This part closes the front of a gripper's air cylinder and holds its nose cup. Datum: middle of the seam face, z forward.

- Rear body: 50 mm square outline with slots for 4 mm switches, to be continued flush. Spigot 37.9 mm, 4.5 long, 1.5 mm O-ring in its side.
- Nose cup: flange 37.8 mm, z 4.65 to 7.15; then a 32.74 mm press land, and from about z 14 a 31.9 mm barrel with a 1.5 mm O-ring at z 19.1. Its air groove is at z 12.8.
- Rubber pad seated at z 21.
- Four M5 screws on a 36 mm square, reaching z 9.
- 3 mm dowel, 5 proud, at radius 23, -65° from x. The spigot alone must centre.
- Bracket on -y: two M5, 14.5 apart, z 14.5.
- G1/8 port on +y at z 12.8.

The piston drives the nose forward with 620 N; proof pressure is 9 bar. Yearly need: 1,500.

Continuing the rear body's outline and slots means using the same extruded 6063-T6 profile, sawn to 21 mm, turned inside and milled for the holes.

The nose is pushed forward, so the 38 mm socket ends in a shoulder at z 7.15 that catches its flange. The 620 N passes from there into the housing, not through the press fit. Beyond the shoulder the bore is 32.7 mm, tight on the press land, and it narrows to 32 mm only over the last 2.3 mm. The nose's O-ring therefore passes the port's edge without touching it and seals on that last land. Socket and lip start with 20° lead-ins for the O-rings.

The tie screws enter blind threads 11 mm deep, 2 mm more than they reach, so the front stays closed. The dowel enters a slot 3.05 mm wide that is 0.6 mm longer radially: it stops rotation but leaves centring to the spigot.

CAD program (build123d, mm):

```python
"""Front housing. Its lip holds the nose cup against the air. Origin: middle of the seam."""

import math
from build123d import *

M5 = (5, 0.8, 4.2)
G18 = (9.728, 0.907, 8.8)  # G1/8 to ISO 228-1
DRILL_POINT = 140
EDGE = 0.3  # edge break and lead-in
FINE_EDGE = 0.2
SEAL_LEAD = 1.5  # length of the 20 degree lead-in that a seal passes
SEAL_FLARE = SEAL_LEAD * math.tan(math.radians(20))
WIDTH = 50
CORNER_R = 3
BAND_W = 26
BAND_H = 0.5
SLOT_PITCH = 10  # C-slots for 4 mm round cylinder switches
SLOT_D = 4.4
SLOT_MOUTH = 3.1
SLOT_CENTRE = 2.4  # depth under the band
SLOT_LIP_R = 0.3
SLOT_SIDES = (-1, 1)
HALF = WIDTH / 2
FLANK = HALF - BAND_H
SEAM_Z = 50.5
HOUSING_L = 21
TOP_Z = SEAM_Z + HOUSING_L
SEAM_EDGE = 0.15
MOUNT_PITCH = 14.5
MOUNT_END = 6.5  # from the front face
MOUNT_THREAD, MOUNT_DRILL = 6, 7.3  # depths
BORE = 32
SOCKET_D = 38
SPIGOT_L = 4.5
SPIGOT_Z = SEAM_Z + SPIGOT_L
PORT_THREAD, PORT_DRILL = 11.5, 13  # to the tips of tap and drill
RELEASE_PORT_Z = TOP_Z - 8.2
TIE_PITCH = 36
TIE_THREAD, TIE_DRILL = 11, 13.5
DOWEL_R, DOWEL_ANGLE = 23, -65
DOWEL_SLOT_W, DOWEL_SLOT_RUN, DOWEL_SLOT_DEPTH = 3.05, 0.6, 5.5  # radial, so that only the spigot centres
FLANGE_T = 2.5
FLANGE_GAP = 0.15  # clear of the spigot, so that the tie screws clamp the solid seam
NOSE_Z = SPIGOT_Z + FLANGE_GAP
SOCKET_L = NOSE_Z + FLANGE_T - SEAM_Z
LIP_D, LIP_RAMP = 32.7, 1  # the nose's O-ring passes the port untouched
LIP_LAND = 2.3  # the O-ring seals on this last length of the lip


class Turned(BasePartObject):
    """A half section (radius, z) revolved about Z."""

    def __init__(self, *points, mode=Mode.ADD):
        with BuildPart() as turned:
            with BuildSketch(Plane.XZ):
                Polygon(*points, align=None)
            revolve(axis=Axis.Z)
        super().__init__(turned.part, mode=mode)


def point_length(drill):
    return drill / 2 / math.tan(math.radians(DRILL_POINT / 2))


def blind_hole(d, depth, drill, drilled, flat=False):
    """Half section of a chamfered hole under z = 0: tapped or reamed to depth, drilled further."""
    tip = drilled if flat else drilled + point_length(drill)
    return [(0, 0), (d / 2 + FINE_EDGE, 0), (d / 2, -FINE_EDGE), (d / 2, -depth),
            (drill / 2, -depth), (drill / 2, -drilled), (0, -tip)]


def tapped_hole(thread, depth, drilled, flat=False):
    return blind_hole(thread[0], depth, thread[2], drilled, flat)


def side_plane(x, y, z):
    """The band that looks along (x, y), with its origin at height z and its y axis up."""
    return Plane((x * HALF, y * HALF, z), x_dir=(-y, x, 0), z_dir=(x, y, 0))


def square_of(pitch):
    return [(x * pitch / 2, y * pitch / 2) for x, y in ((1, 1), (-1, 1), (-1, -1), (1, -1))]


def profile_outline():
    """Rounded square with a raised band on each side."""
    with BuildSketch() as outline:
        RectangleRounded(2 * FLANK, 2 * FLANK, CORNER_R)
        with PolarLocations(FLANK, 4):
            Polygon((0, -BAND_W / 2 - BAND_H), (BAND_H, -BAND_W / 2),
                    (BAND_H, BAND_W / 2), (0, BAND_W / 2 + BAND_H), align=None)
    return outline.sketch


def profile_slots():
    """The switch slots, with rounded lips."""
    with BuildSketch() as slot:
        with Locations((-SLOT_CENTRE, 0)):
            Circle(SLOT_D / 2)
        Rectangle(SLOT_CENTRE, SLOT_MOUTH, align=(Align.MAX, Align.CENTER))
        Rectangle(BAND_H, SLOT_D, align=(Align.MIN, Align.CENTER))
        fillet([v for v in slot.vertices() if math.isclose(abs(v.Y), SLOT_MOUTH / 2)], SLOT_LIP_R)
    with BuildSketch() as slots:
        for side in SLOT_SIDES:
            with Locations(Location((side * HALF, 0), 90 - 90 * side)), GridLocations(0, SLOT_PITCH, 1, 2):
                add(slot.sketch)
    return slots.sketch


LIP_STEP = HOUSING_L - LIP_LAND - LIP_RAMP
HOUSING_INSIDE = [(SOCKET_D / 2 + SEAL_FLARE, 0), (SOCKET_D / 2, SEAL_LEAD), (SOCKET_D / 2, SOCKET_L),
                  (LIP_D / 2 + SEAL_FLARE, SOCKET_L), (LIP_D / 2, SOCKET_L + SEAL_LEAD), (LIP_D / 2, LIP_STEP),
                  (BORE / 2, LIP_STEP + LIP_RAMP), (BORE / 2, HOUSING_L - EDGE), (BORE / 2 + EDGE, HOUSING_L)]

with BuildPart() as housing:
    extrude(profile_outline(), HOUSING_L)
    chamfer(housing.edges().group_by(Axis.Z)[0], SEAM_EDGE)
    chamfer(housing.edges().group_by(Axis.Z)[-1], EDGE)
    extrude(profile_slots(), HOUSING_L, mode=Mode.SUBTRACT)
    # Side mounting holes, M5
    with Locations(side_plane(0, -1, HOUSING_L - MOUNT_END)), GridLocations(MOUNT_PITCH, 0, 2, 1):
        Turned(*tapped_hole(M5, MOUNT_THREAD, MOUNT_DRILL), mode=Mode.SUBTRACT)
    # Socket and lip
    Turned((0, 0), *HOUSING_INSIDE, (0, HOUSING_L), mode=Mode.SUBTRACT)
    # Release port G1/8
    with Locations(side_plane(0, 1, RELEASE_PORT_Z - SEAM_Z)):
        Turned(*tapped_hole(G18, PORT_THREAD, PORT_DRILL, flat=True), mode=Mode.SUBTRACT)
    # Blind threads of the tie screws, and the dowel's slot
    with Locations(*[Plane((x, y, 0), z_dir=(0, 0, -1)) for x, y in square_of(TIE_PITCH)]):
        Turned(*tapped_hole(M5, TIE_THREAD, TIE_DRILL), mode=Mode.SUBTRACT)
    with BuildSketch(), PolarLocations(DOWEL_R, 1, DOWEL_ANGLE):
        SlotCenterToCenter(DOWEL_SLOT_RUN, DOWEL_SLOT_W)
    extrude(amount=DOWEL_SLOT_DEPTH, mode=Mode.SUBTRACT)
    chamfer(housing.edges(Select.LAST).group_by(Axis.Z)[0], EDGE)

result = housing.part
```
